- Winds two springs as an exoskeleton's knee bends from 0 to 90°, and gives their energy back as it straightens. Wanted: about 5 N m at best.
- On a 17 mm shaft, with a 5 × 10 mm key that points at the roller when the knee is straight.
- Axial room: 11 mm, between a shaft collar and a shim. Radial room: 33 mm from the shaft's axis, where the springs' coils pass on both sides.
- Follower: a ball bearing, 16 mm outside and 5 mm wide, guided along a line through the shaft's axis. Its centre rests 24 mm from the axis and may rise by 17.8 mm.
- The springs press it down with 168 N at rest, and 14 N more for each millimetre.
- In assembly the shaft goes in endways, past the roller, with the knee straight. Until then two dowels hold the follower, with the roller's centre 23.8 mm from the axis.
- Left and right knees bend in opposite senses. Four a year.

The resting roller fixes a base circle of 16 mm radius. I put a nose of 14 mm radius 18 mm from the axis and join the two with straight flanks. The lift is 18 + 14 − 16 = 16 mm, inside the follower's travel. The nose reaches 18 + 14 = 32 mm from the axis, and passes the springs' coils with 1 mm to spare.

The nose points 95° from the key, so the springs are wound almost fully at 90° of bend. The first 11° run on the base circle and leave a nearly straight knee free. The torque peaks at about 54° of bend, a little after the roller has passed from flank to nose: 282 N × 20.5 mm = 5.8 N m.

A hard bearing ring rolls on a narrow line here, so the cam is milled from 16MnCr5 and case-hardened. It is 11 mm thick to fill the stack on the shaft. Both faces have a 0.8 mm chamfer, which pushes the roller aside as the shaft goes in. The profile is flat with the keyway right through, so the cam is turned over for the other knee.

The part in FreeCAD (millimetres):

```python
"""Cam. The knee's: straight flanks rise from the base circle to the nose, so the springs are wound as the knee bends and help to straighten it."""

import FreeCAD as App
import Part
from FreeCAD import Vector
from math import acos, cos, degrees, radians, sin

BOTH = (-1, 1)
KEYS, KEYWAY_R = {12: (4, 2.5, 1.8), 17: (5, 3, 2.3)}, 0.5
SHAFT_D = 17
CAM_T = 11
CAM_BASE_R = 16
CAM_NOSE_R = 14
CAM_NOSE_AT = 18
CAM_APEX = 95
CAM_LEAD_IN = 0.8


def polar(r, angle):
    """The point at that angle from +y, toward +x."""
    return Vector(r * sin(radians(angle)), r * cos(radians(angle)), 0)


def keyway(hub, d, z0, z1):
    """Cuts a hub's keyway toward +y."""
    width, _, deep = KEYS[d]
    slot = Part.makeBox(width, d / 2 + deep, z1 - z0, Vector(-width / 2, 0, z0))
    slot = slot.makeFillet(KEYWAY_R, [e for e in slot.Edges if e.BoundBox.ZLength > 0.1])
    return hub.cut(slot)


def cam_plate(outline):
    """The lead-in on both faces wedges the roller aside as the shaft goes in."""
    cam = outline.translated(Vector(0, 0, -CAM_T / 2)).extrude(Vector(0, 0, CAM_T))
    cam = cam.makeChamfer(CAM_LEAD_IN, [e for e in cam.Edges if e.BoundBox.ZLength < 0.1])
    cam = cam.cut(Part.makeCylinder(SHAFT_D / 2, CAM_T, Vector(0, 0, -CAM_T / 2)))
    return keyway(cam, SHAFT_D, -CAM_T, CAM_T)


lean = degrees(acos((CAM_BASE_R - CAM_NOSE_R) / CAM_NOSE_AT))
nose = polar(CAM_NOSE_AT, -CAM_APEX)
flanks = [[centre + polar(r, s * lean - CAM_APEX) for centre, r in ((Vector(), CAM_BASE_R), (nose, CAM_NOSE_R))] for s in BOTH]
outline = Part.Face(Part.Wire([
    Part.LineSegment(flanks[1][0], flanks[1][1]).toShape(),
    Part.Arc(flanks[1][1], polar(CAM_NOSE_AT + CAM_NOSE_R, -CAM_APEX), flanks[0][1]).toShape(),
    Part.LineSegment(flanks[0][1], flanks[0][0]).toShape(),
    Part.Arc(flanks[0][0], polar(-CAM_BASE_R, -CAM_APEX), flanks[1][0]).toShape(),
]))

result = cam_plate(outline)
Part.show(result)
```
